At the outlet of a bagging machine, a free-turning drum hangs over the belt and steers each bag as it passes. Its spindle needs an arm.

From the centre of a vertical steel pad, 90 mm wide and 92 mm high, the spindle's axis is 442 mm straight out and 313 mm to the side. The spindle is vertical, 29.8 mm in diameter, and welded in.

The drum weighs 16 kg and measures 434 mm across its rim. Its lid's top is 17 mm below the pad's centre, and nothing may touch it. The lower rim runs only 9 mm above the moving belt and must never reach it. Bags push sideways with about 100 N.

We build 12 machines a year. The arm will be welded to the pad.

Stiffness decides this piece, because the drum has just 9 mm to sag and tilt before it rubs on the belt.

The arm is one flat plate of S235, 20 mm thick, running 542 mm diagonally from pad to spindle. The 16 kg drum bends it by about 1 mm. Stiffness goes with the cube of thickness: a 10 mm plate would sag nearly 7 mm, and the tilt would lower the rim's edge by another 4 mm, so the drum would touch.

Stress is small. At the pad, 157 N × 442 mm on 75 × 20² / 6 = 5,000 mm³ is 14 N/mm².

Laser cutting gives the slanted outline without a joint. The arm is 75 mm wide at the pad and broadens around the 30 mm spindle hole, which leaves about 27 mm of metal at its sides and 17 mm at the tip. The underside clears the drum's lid by 8 mm.

The part in CadQuery (millimetres):

```python
"""Drum arm, in the machine's coordinates.

The centre of the pad's face is at (-1002, -1467, 1184); x runs straight out from it, -y to the spindle's side, and z up.
"""

import cadquery as cq

STUB = 29.8
LEG_Y = -1400
LEG_XS = (450, -1070)
CARRIAGE_X = -60
DRUM = (-560, -1780, 1159)  # the underside of its lid

x, y, z = DRUM
root = LEG_XS[1] - CARRIAGE_X + 8

result = (
    cq.Workplane("XY", origin=(0, 0, z + 16))
    .polyline([(root, LEG_Y - 105), (x - 10, y - 45), (x + 50, y - 5), (x + 15, y + 40), (root, LEG_Y - 30)])
    .close()
    .extrude(20)
    .edges("|Z")
    .edges("not <X")
    .fillet(20)
    .faces(">Z")
    .workplane(origin=DRUM)
    .hole(STUB + 0.2)
)
```
